This is the visible front half of a humanoid's pelvis housing; a back half meets it at y = 0. The origin is on the hip axis, x across and z up.

- Two hip motors lie along x. Their 90 mm housings come out through both sides, and flanges of 106 mm diameter, with screw heads, reach x = ±49.5.
- The moving hip links begin at x = ±57.5.
- The turning waist motor starts at z = 60.4, at its screw heads. Its fixed seat, 54 mm in diameter, comes up through the top.
- From below, a stand's pad, 80 mm wide in x and 59.4 in y, must reach the metal frame.
- The frame offers two M2.5 threads at x = ±33, z = 48.5, in a face at y = -34.
- It carries no load but knocks and handling, and must match the silver chest.
- 300 a year, for several years.

The flanges and the hip links leave a narrow space, and a thin moulded shell fills it. The cover is PC-ABS with a 2.2 mm wall, injection moulded and painted.

Its main form is a barrel of 56 mm radius, which leaves 0.8 mm round the flanges. The sides stand at x = ±54, 3.5 mm from the moving links, and the top stays 0.4 mm under the waist motor's screw heads. Above the barrel, the front rises to the waist in a leaning flat.

The cover is widest at the seam and narrows forward, so it draws straight off its core. All the large openings cross the seam: 91.5 mm at the motors, 56 mm at the waist and 84 mm wide for the stand. Each half has only an open-edged notch, which needs no slide.

Two bosses reach back to the frame. Their screws clamp 3 mm of plastic, with the heads deep in 5.1 mm wells.

CAD program (OpenSCAD, mm):

```openscad
/* Pelvis front cover. */

$fn = 144;
eps = 0.01;

WAIST_Z = 60;
CLEAR = 2.9;  // M2.5, ISO 273
SINK = 5.1;  // counterbore
SEAM = 0.2;
DRAFT = 0.012;
MEDIUM_RACE = 50;  // bore of the crossed roller bearing
LARGE_D = 90;  // housing
PELVIS_SCREWS = [for (x = [-33, 33]) [x, 48.5]];
PELVIS_R = 56;
PELVIS_LEAN = 16;
PELVIS_WALL = 2.2;
SADDLE_PAD = [80, 59.4];
FAR = 500;
FILLET_STEPS = 10;

function polar(r, angle, centre = [0, 0]) = centre + r * [cos(angle), sin(angle)];

// Direction of the outward normal where the belt runs from circle a to circle b.
function tangent_normal(a, b) =
    atan2(b[1] - a[1], b[0] - a[0])
    - acos((a[2] - b[2]) / norm([b[0] - a[0], b[1] - a[1]]));

// The outline that runs anticlockwise round circles [u, v, r].
function belt(circles) =
    let (
        n = len(circles),
        normals = [for (k = [0 : n - 1]) tangent_normal(circles[k], circles[(k + 1) % n])]
    )
    [for (k = [0 : n - 1])
        let (
            c = circles[k],
            start = normals[(k + n - 1) % n],
            sweep = (normals[k] - start + 720) % 360,
            steps = ceil(sweep / 360 * $fn)
        )
        for (i = [0 : steps]) polar(c[2], start + sweep * i / steps, [c[0], c[1]])];

// A rectangle that is widest at the seam of its two moulded halves.
module waisted(half, front, back, seam) {
    f = half - DRAFT * (seam - front);
    b = half - DRAFT * (back - seam);
    polygon([[f, front], [half, seam], [b, back], [-b, back], [-half, seam], [-f, front]]);
}

module pelvis_section(inset) {
    r = 9.5;
    z = WAIST_Z - r - 0.4;
    y = (PELVIS_R - r - z * sin(PELVIS_LEAN)) / cos(PELVIS_LEAN);
    polygon(belt([
        [0, 0, PELVIS_R - inset],
        [y, z, r - inset],
        [0, WAIST_Z - 60, 60 - inset],
        [-y, z, r - inset]
    ]));
}

module pelvis_body(inset = 0) {
    fillet = 5 - inset;
    intersection() {
        // rounded at both ends
        rotate([90, 0, 90])
            hull()
                for (i = [0 : FILLET_STEPS]) {
                    a = 90 * i / FILLET_STEPS;
                    linear_extrude(2 * (54 - inset - fillet * (1 - sin(a))), center = true)
                        pelvis_section(inset + fillet * (1 - cos(a)));
                }
        linear_extrude(2 * FAR, center = true)
            waisted(53.9 - inset, -80, 80, 0);
    }
}

// The stand bears on the metal, not on the covers
module saddle_window() {
    half = SADDLE_PAD[1] / 2 + 1;
    translate([0, 0, -FAR])
        linear_extrude(FAR - 30)
            offset(r = 2) offset(delta = -2)
                waisted(SADDLE_PAD[0] / 2 + 2, -half, half, 0);
}

// Stands its children at the screws, with their z towards the front.
module at_screws() {
    for (p = PELVIS_SCREWS)
        translate([p[0], 0, p[1]]) rotate([90, 0, 0]) children();
}

// Bosses that end in the wall of a cover.
module posts(d, a) {
    intersection() {
        pelvis_body(1);
        at_screws()
            translate([0, 0, a])
                cylinder(h = FAR - a, r1 = d / 2, r2 = d / 2 + DRAFT * (FAR - a));
    }
}

// For screws along y whose heads sit deep in a boss.
module wells(under, head, d) {
    at_screws()
        rotate_extrude()
            polygon([
                [0, under - eps],
                [CLEAR / 2, under - eps],
                [CLEAR / 2, under],
                [CLEAR / 2 + 0.1, head],
                [d / 2, head],
                [d / 2 + DRAFT * (FAR - head), FAR],
                [0, FAR]
            ]);
}

module shell() {
    difference() {
        pelvis_body();
        pelvis_body(PELVIS_WALL);
        // keeps the front half
        translate([-FAR, -SEAM / 2, -FAR]) cube(2 * FAR);
        rotate([0, 90, 0]) cylinder(h = 2 * FAR, d = LARGE_D + 1.5, center = true);
        cylinder(h = FAR, d = MEDIUM_RACE + 6);
        saddle_window();
    }
}

difference() {
    union() {
        shell();
        posts(8.2, 34);
    }
    wells(34, 37, SINK);
}
```
